Please design the pull rod of a spring balancer that holds up a robot's arm. Springs push on a disc at one end of the rod; an eye at the other end pulls on the arm. The tension swings between about 2.5 and 30 kN in every cycle.

Take the face where the disc meets the rod as zero:
- Behind it sit the disc's hub, 32 mm thick with a 34 mm bore, and an M33 × 2 nut 26 mm high. Free, the springs hold the disc 21 mm further back; the nut must catch there and draw it up.
- The eye's centre lies 555 mm ahead. Its shank has an M33 × 2 thread 42 mm deep, and its end face is 92 mm from the centre.
- A dry PTFE-lined bush of 45 mm bore and a rubber wiper run on the rod between 145 and 441 mm.

Cardboard dust settles on it. We build 400 a year.

Two things set this rod: a tension that comes and goes, and a surface that slides dry in dust.

It is 42CrMo4 bar, turned and threaded at both ends, ground centreless and hard chromed. The chrome gives the bush and wiper a hard, smooth track that doesn't rust.

The shank is 44.94 mm across for the 45 mm bush, and 463 mm long: 555 less the eye's 92. That covers the whole sliding range. The eye tightens against the front shoulder on a threaded end 38 mm long, which stays clear of the bottom of its 42 mm hole. A plain round rod would give nothing to hold while the eye is tightened, and a pipe wrench would score the chrome. So it has two flats, 41 mm across, from 445 mm, just ahead of the wiper's reach, to the shoulder at 463 mm. Those 18 mm take the thick head of a 41 mm spanner. The flats' edges are broken, so that they don't cut the wiper and the bush as the rod slides in. With the nut on, they lie inside the mouth of the springs' housing, where no spanner fits. So the eye must be tightened before the disc and nut go on, with the rod pushed forward until the flats stand clear.

The rear threaded end is 62 mm long. With the springs free, the nut starts 53 mm back, so about 9 mm of thread is left to catch it.

A 4 mm relief, 30 mm across, ends each thread at its shoulder. It is the weakest section: 30,000 / 707 mm² = 42 MPa on average. In sharp corners, though, a load that repeats every cycle starts cracks. So they are turned to a 1 mm radius: the peak is then about 2.6 × 42 = 110 MPa, low enough for this steel.

The model, in OpenSCAD:

```openscad
// Balancer rod.

$fn = 180;

ROD_D = 45;
ROD_L = 463;
ROD_THREAD = 33;
ROD_RELIEFS = [[30, -4, 0], [30, ROD_L, ROD_L + 4]];  // diameter, start, end
RELIEF_R = 1;  // sharp corners would crack under the repeated tension
FLATS = 41;  // for a spanner, from just ahead of the wiper's reach to the shoulder; edges broken
FLATS_FROM = 445;

BODY_R = (ROD_D - 0.06) / 2;
THREAD_R = ROD_THREAD / 2;
BODY_CHAMFER = 1;
THREAD_CHAMFER = 1.5;
eps = 0.1;

function arc(centre, r, from, to, steps = 24) =
    [for (i = [0:steps])
        let (a = from + (to - from) * i / steps)
        centre + r * [cos(a), sin(a)]];

// The floor of a groove with a radius in each corner, as (radius, z).
function groove(g, r) = concat(
    arc([g[0] / 2 + r, g[1] + r], r, 270, 180),
    arc([g[0] / 2 + r, g[2] - r], r, 180, 90)
);

module turned_rod() {
    rotate_extrude()
        polygon(concat(
            [[0, -62],
             [THREAD_R - THREAD_CHAMFER, -62],
             [THREAD_R, -62 + THREAD_CHAMFER],
             [THREAD_R, ROD_RELIEFS[0][1]]],
            groove(ROD_RELIEFS[0], RELIEF_R),
            [[BODY_R - BODY_CHAMFER, 0],
             [BODY_R, BODY_CHAMFER],
             [BODY_R, ROD_L - BODY_CHAMFER],
             [BODY_R - BODY_CHAMFER, ROD_L]],
            groove(ROD_RELIEFS[1], RELIEF_R),
            [[THREAD_R, ROD_RELIEFS[1][2]],
             [THREAD_R, ROD_L + 38 - THREAD_CHAMFER],
             [THREAD_R - THREAD_CHAMFER, ROD_L + 38],
             [0, ROD_L + 38]]
        ));
}

module spanner_flats() {
    for (side = [-1, 1])
        translate([side * (FLATS + ROD_D) / 2 - ROD_D / 2, -ROD_D / 2, FLATS_FROM])
            cube([ROD_D, ROD_D, ROD_L - FLATS_FROM + eps]);
}

difference() {
    turned_rod();
    spanner_flats();
}
```
